A balanced lifting arm needs a weight on its tail. Use the weight's own axis as datum; it lies level, across the arm, 900 mm behind the arm's pivot. Two hanger plates, 12.7 mm thick, hold it between their inner faces, 152.4 mm apart. Each has two clearance holes for M12 × 30 screws, 35 mm above and 35 mm below the axis. The tail's end is 150 mm in front of the axis, so nothing may reach that far forward. I want between 50 and 60 kg. It swings 30° up and down with the arm, in plain view above people's heads, indoors. 100 a year.

Mass is all this part provides, so the cheapest dense stock wins: a slice of S235 round bar. The hangers fix its length at 152.4 mm, and clamp on its faces without spacers. At 240 mm diameter it weighs π/4 × 0.240² × 0.1524 × 7,850 = 54 kg, in the middle of the range, and its rim stops 30 mm short of the tail's end.

The end faces are turned square so the hangers sit flat, and the rims get 3 mm chamfers for handling. Each face has two blind M12 threads, 24 mm deep; the screws enter 17 mm. Four screws for 530 N of weight is ample, which is right for something that hangs over people. Zinc plating keeps the bare steel bright.

CAD program (CadQuery, mm):

```python
"""Counterweight, drawn on end: its axis is z, with the origin at mid-length. On the arm it lies level, with y up."""

import math
import cadquery as cq

T13 = 12.7
METRIC = {4: (0.7, 7, 3, 7, 2.8, 3.2), 5: (0.8, 8.5, 4, 8, 3.5, 4.7), 6: (1, 10, 5, 10, 4, 5.2), 8: (1.25, 13, 6, 13, 5.3, 6.8), 10: (1.5, 16, 8, 16, 6.4, 8.4),
          12: (1.75, 18, 10, 18, 7.5, 10.8), 16: (2, 24, 14, 24, 10, 14.8), 20: (2.5, 30, 17, 30, 12.5, 18)}
BLIND = {4: 8, 5: 10, 6: 13, 8: 14, 10: 20, 12: 24, 16: 30}  # depth of a blind thread
ARM_W = 127
WEIGHT_D = 240
WEIGHT_SCREW_AT = 35
WEIGHT_L = ARM_W + 2 * T13


def polar(r, angle):
    return r * math.cos(math.radians(angle)), r * math.sin(math.radians(angle))


def circle_of(pcd, count, start=0):
    return [polar(pcd / 2, start + 360 * k / count) for k in range(count)]


def tap(size, depth=None):
    """A blind tapped hole along -z from the origin, with the drill's run-out and point."""
    depth, pitch = depth or BLIND[size], METRIC[size][0]
    core, floor = round(size - pitch + 1e-6, 1), -depth - 2 * pitch
    return (
        cq.Workplane("XZ")
        .polyline([(0, 0), (size / 2, 0), (size / 2, -depth), (core / 2, -depth), (core / 2, floor), (0, floor - 0.3 * core)])
        .close()
        .revolve(360, (0, 0), (0, 1))
    )


WEIGHT_HOLES = circle_of(2 * WEIGHT_SCREW_AT, 2, 90)

weight = cq.Workplane("XY").circle(WEIGHT_D / 2).extrude(WEIGHT_L / 2, both=True)
weight = weight.edges("%CIRCLE").chamfer(3)

hole = tap(12)
for x, y in WEIGHT_HOLES:
    top = hole.translate((x, y, WEIGHT_L / 2))
    weight = weight.cut(top).cut(top.mirror("XY"))

result = weight
```
